The arc screen on our positioner is framed in 45 x 45 mm slotted aluminium profile, and I need the corner piece, used at all four corners. Take the post's axis and the deck as datum. The post starts 55 mm up and has an M8 thread in its end, on its axis. The bottom rail runs off to one side, starting 22.5 mm from the post's axis, with its own M8 end thread 32.5 mm up. Two 3 mm sheet braces lie in the post's middle plane, square to the rail, each with a 9 mm hole 40 mm from the axis and 32.5 mm up. At the top the same piece is used upside down. The screen weighs about 45 kg without the braces and turns with the machine, so forces on each piece stay below 300 N. Make it 480 a year.

The piece fills the corner that post and rail leave open: a 45 x 45 mm block, 55 mm high, milled from 6061-T6 flat bar and powder coated.

An M8 screw goes up into the post and another sideways into the rail. Both sit in 14 mm counterbores that leave 7 mm of metal under the head. The counterbores cross inside the block, but the heads end up about 1 mm apart in height, so both fit.

For the braces, a 10 mm thick ear stands out on each side to 52 mm from the axis, tapped M8 right through at 40 mm. Its face lies 1.5 mm off the middle plane, which puts a 3 mm brace exactly in that plane. The outline is the same over the whole height, so three set-ups finish it. Nothing in it is handed, and it works either way up.

The part in CadQuery (millimetres):

```python
"""Corner block."""

import cadquery as cq

CLEARANCE = {3: 3.4, 4: 4.5, 5: 5.5, 6: 6.6, 8: 9, 10: 11, 12: 13.5, 16: 17.5}

THIN_T = 3
PROFILE = 45
BLOCK_H, BLOCK_WALL, EAR_REACH, EAR_T, EAR_X = 55, 7, 52, 10, 40
RAIL_Z = BLOCK_H - PROFILE / 2

ears = (
    cq.Workplane("XY", origin=(0, THIN_T / 2, 0))
    .box(2 * EAR_REACH, EAR_T, BLOCK_H, centered=(True, False, False))
)

block = (
    cq.Workplane("XY")
    .box(PROFILE, PROFILE, BLOCK_H, centered=(True, True, False))
    .union(ears)
    .faces("<Z").workplane(origin=(0, 0, 0))
    .cboreHole(CLEARANCE[8], 14, BLOCK_H - BLOCK_WALL)
    .faces("<Y").workplane(origin=(0, 0, RAIL_Z))
    .cboreHole(CLEARANCE[8], 14, PROFILE - BLOCK_WALL)
)

# Threads stand at their major diameter.
block = (
    block.copyWorkplane(cq.Workplane("XZ", origin=(0, THIN_T / 2, RAIL_Z)))
    .pushPoints([(-EAR_X, 0), (EAR_X, 0)])
    .hole(8)
)

result = block
```
